This part is the turning deck of a pan-tilt camera head. It carries two micro servos, the camera's hinge and the servo leads. Positions in mm, x forwards, pan axis at (7, 0); heights from the deck's top.

- Pan servo, upside down: body 11.4 × 22.6 (x × y) centred on (7, 5.6), passing through; ears on top, holes 28.2 apart along y. Torque 0.15 N·m.
- Tilt servo, on its end on top: body 11.4 wide at x = -7.9, y from -2.6 to 17.3, 22.6 high. Its lower ear, 10.6 × 1.5, points down at (-7.9, 1.05). Rod load: 33.5 N along x at y = -9.5, 12 up.
- Hinge brackets, 6 wide, tapped M3 at (24.4, ±17.8).
- The camera's lower edge swings 2.7 below the top, ahead of x = 25, within y = ±10.2.
- Six 1.1 wires to hold near y = -16.
- A fixed plate lies 10.5 below.
- 5,000 a year.

All these neighbours can be met by openings in one flat plate, so it is laser-cut acetal, 3.2 mm thick, with no tool to pay for.

The pan servo drops into a window with 0.15 mm of play a side, and two 2.4 mm holes take screws into its ears. The tilt servo's ear pushes into a slot of 10.65 × 1.55 mm. The slot's end takes the rod's force: 33.5 / (1.5 × 3.2) = 7 MPa. Its middle is widened to 2.3 mm, which leaves 2 mm at each edge to fit closely and resist the twist.

The ear can't stop the servo tipping, so four slots beside the body take two cable ties over it. Four more hold ties over the wires.

A notch 21.2 mm wide at the front lets the camera's edge swing through, with 0.4 mm a side. The rear is half round, since nothing is fixed at its corners.

The part in CadQuery (millimetres):

```python
"""Platform. z = 0 is its underside; the deck's top, from which the heights are given, is at z = 3.2."""

import cadquery as cq

M3_CLEAR = 3.2
PAN_X = 7
SERVO_L = 22.6
SERVO_W = 11.4
SERVO_NEAR = SERVO_W / 2
SERVO_MID = SERVO_L / 2 - SERVO_NEAR
EAR_W = 10.6
EAR_T = 1.5
EAR_PITCH = 28.2
PLATFORM_T, PLATFORM_R, PLATFORM_CENTRE, PLATFORM_FRONT = 3.2, 23.3, 2.6, 27.5
NOTCH_W, NOTCH_X, NOTCH_R, CORNER_R = 21.2, 21, 2, 0.5
WINDOW_PLAY = 0.15  # a side, round the pan servo
EAR_FIT, EAR_GRIP = 0.05, 2  # the tilt servo's lower ear is a push fit in its slot, held over 2 at each edge
EAR_CLEAR = 2.4
SLOT_L, SLOT_W = 3.2, 2.3
SERVO_X, SERVO_Y = -7.9, 0.3
TIE_T = 1
STRAP_YS = (5.6, 11)
STRAP_SLOT = SERVO_W / 2 + TIE_T - SLOT_W / 2 + 0.15  # from the servo's middle
LEAD_TIE_XS = (-2.4, 11)
LEAD_TIE_Y = -16.3
LEAD_TIE_SPAN = 5.6
LEAD_SLOT = (LEAD_TIE_SPAN + TIE_T) / 2
LONG_HOLE = 7
PIVOT_PLAY = 0.1
FLANGE_T = 0.5
TAB_PITCH = 6.35
HINGE_X = 24.4
CAMERA_HEEL = TAB_PITCH / 2 + LONG_HOLE
PIVOT_HEEL = CAMERA_HEEL + FLANGE_T + PIVOT_PLAY

plate = (
    cq.Workplane("XY")
    .moveTo(PLATFORM_CENTRE, PLATFORM_R)
    .threePointArc((PLATFORM_CENTRE - PLATFORM_R, 0), (PLATFORM_CENTRE, -PLATFORM_R))
    .lineTo(PLATFORM_FRONT, -PLATFORM_R)
    .lineTo(PLATFORM_FRONT, -NOTCH_W / 2)
    .lineTo(NOTCH_X, -NOTCH_W / 2)
    .lineTo(NOTCH_X, NOTCH_W / 2)
    .lineTo(PLATFORM_FRONT, NOTCH_W / 2)
    .lineTo(PLATFORM_FRONT, PLATFORM_R)
    .close()
    .extrude(PLATFORM_T)
)
plate = (
    plate.edges("|Z")
    .filter(lambda e: e.Center().x > NOTCH_X - 1 and abs(e.Center().y) < NOTCH_W / 2 + 1)
    .fillet(NOTCH_R)
)
plate = (
    plate.edges("|Z")
    .filter(lambda e: e.Center().x > NOTCH_X and abs(e.Center().y) > PLATFORM_R - 1)
    .fillet(CORNER_R)
)

plate = (
    plate.faces(">Z").workplane(origin=(0, 0, 0))
    # pan servo window and ear screws
    .pushPoints([(PAN_X, SERVO_MID)])
    .rect(SERVO_W + 2 * WINDOW_PLAY, SERVO_L + 2 * WINDOW_PLAY)
    .cutThruAll()
    .pushPoints([(PAN_X, SERVO_MID + s * EAR_PITCH / 2) for s in (-1, 1)])
    .hole(EAR_CLEAR)
    .pushPoints([(HINGE_X, s * (PIVOT_HEEL + LONG_HOLE)) for s in (-1, 1)])
    .hole(M3_CLEAR)
    # tilt servo's lower ear, relieved between its edges
    .pushPoints([(SERVO_X, SERVO_Y + EAR_T / 2)])
    .rect(EAR_W + EAR_FIT, EAR_T + EAR_FIT)
    .cutThruAll()
    .pushPoints([(SERVO_X, SERVO_Y + EAR_T / 2)])
    .rect(EAR_W - 2 * EAR_GRIP, SLOT_W)
    .cutThruAll()
    .pushPoints([(SERVO_X + s * STRAP_SLOT, y) for y in STRAP_YS for s in (-1, 1)])
    .rect(SLOT_W, SLOT_L)
    .cutThruAll()
    .pushPoints([(x, LEAD_TIE_Y + s * LEAD_SLOT) for x in LEAD_TIE_XS for s in (-1, 1)])
    .rect(SLOT_L, SLOT_W)
    .cutThruAll()
)

result = plate
```
